- Moving contact of a 230 V, 50 A breaker pole. Line and neutral use the same piece: 400,000 a year.
- Datum: x=0 rail seat (front negative), y=0 bottom, z=0 mid-pole; x/y pairs in mm, contacts closed.
- Rocks on a carrier's 2.6 mm peg at −37/42.3, between moving parts at z=−1 and z=1.
- A silver tip, 3 long and 0.8 thick, is brazed on; it touches upward at −25.3/45.1 and needs about 5 N.
- A spring, 4.8 outside and 3.4 inside, presses down with 15.2 N at x=−41.2. Its seat is at y=45.5. It must never touch the carrier, whose top is y=43.8.
- When open, a lug of the carrier stops the arm under −42.4/40.8, turned 8.5° (line) or 10.5° (neutral).
- A 2.8 mm copper braid is welded to one face, from the tip's end.
- In a short circuit a striker, 4.8 across at x=−32.35, comes down to y=45 and must knock the contact open.

Copper is the choice because the arm carries 50 A from tip to braid and takes both a brazed and a welded joint. As a flat piece it is blanked from strip with its pivot hole, and either face can take the braid, so it fits both poles.

- It is 1.6 mm thick, which leaves 0.2 mm to the moving parts on each side.
- Spring and tip act 4.2 and 11.7 mm from the peg: 15.2 N x 4.2 / 11.7 = 5.5 N at the contact.
- The spring's seat stands 1.7 mm above the carrier. At 10.5° the spring's outer edge sinks 1.3 mm, so it still presses on the arm alone. A nib 2.6 mm wide keeps it in place.
- A rounded hump lies under the striker, which ends 0.85 mm below the hump's top. That opens the tip by 0.85 x 11.7 / 5.2 = 1.9 mm.
- The hole is 2.8 mm, to run freely on the peg.

The model, in build123d:

```python
"""Contact arm."""

import math
from build123d import *

ARM_PIN = Vector(-37, 42.3)
RUN = 0.2
ARM_PEG = 2.6
BEAR = 0.09  # a loaded eye lies this far off its pin's centre, so that its play costs no overtravel
ARM_Z = (-0.8, 0.8)
CONTACT = Vector(-25.3, 45.1)
TIP_T = 0.8
ARM_TOP = 45.5
ARM_TAIL = Vector(-42.4, 40.8)
SPRING_X = -41.2


def line(corners, close=False):
    """Straight lines through the corners; a third number rounds its corner."""
    points = [c if isinstance(c, Vector) else Vector(*c[:2]) for c in corners]
    radii = [c[2] if isinstance(c, tuple) and len(c) > 2 else 0 for c in corners]
    return rounded(points, radii, close)


def rounded(points, radii, close=False):
    stops = []
    for before, here, after, radius in zip([points[-1], *points], points, [*points[1:], points[0]], radii):
        back, on = (before - here).normalized(), (after - here).normalized()
        half = math.radians(back.get_angle(on)) / 2
        reach = radius and radius / math.tan(half)
        crown = radius and here + (back + on).normalized() * (radius / math.sin(half) - radius)
        stops.append((here + back * reach, crown, here + on * reach))
    edges = []
    for (start, crown, end), following in zip(stops, stops[1:] + stops[:close]):
        if crown:
            edges.append(Edge.make_three_point_arc(start, crown, end))
        edges.append(Edge.make_line(end, following[0]))
    return Wire(edges)


def profile(corners):
    face = Face(line(corners, close=True))
    return face if face.normal_at().Z > 0 else -face


def disc(centre, radius):
    return Pos(*centre) * Face(Wire.make_circle(radius))


def eye(pin, d, side):
    """A running hole for a pin that bears on its upper (1) or lower (-1) side."""
    return disc(pin - (0, side * BEAR), (d + RUN) / 2)


ARM_FACE = CONTACT.Y - TIP_T  # the edge that carries the moving tip
ANVIL = (-31.6, 46.2, 1.5)  # the hump that the striker hits
ARM_OUTLINE = [(-43.6, ARM_TAIL.Y, 0.8), (-40.5, ARM_TAIL.Y, 1), (-38.8, 39.4, 2), (-25.5, 39.8, 3), (-23.3, 42.4, 1), (-23.5, ARM_FACE, 0.3),
               (-29.6, ARM_FACE, 1), ANVIL, (-33.6, 45.1, 1), (-38.3, ARM_TOP, 3), (SPRING_X + 1.3, ARM_TOP),
               (SPRING_X + 1.3, ARM_TOP + 1.6, 0.8), (SPRING_X - 1.3, ARM_TOP + 1.6, 0.8), (SPRING_X - 1.3, ARM_TOP), (-43.6, ARM_TOP, 0.3)]

with BuildPart() as arm:
    with BuildSketch(Plane.XY.offset(ARM_Z[0])):
        add(profile(ARM_OUTLINE))
        add(eye(ARM_PIN, ARM_PEG, 1), mode=Mode.SUBTRACT)
    extrude(amount=ARM_Z[1] - ARM_Z[0])

result = arm.part
```
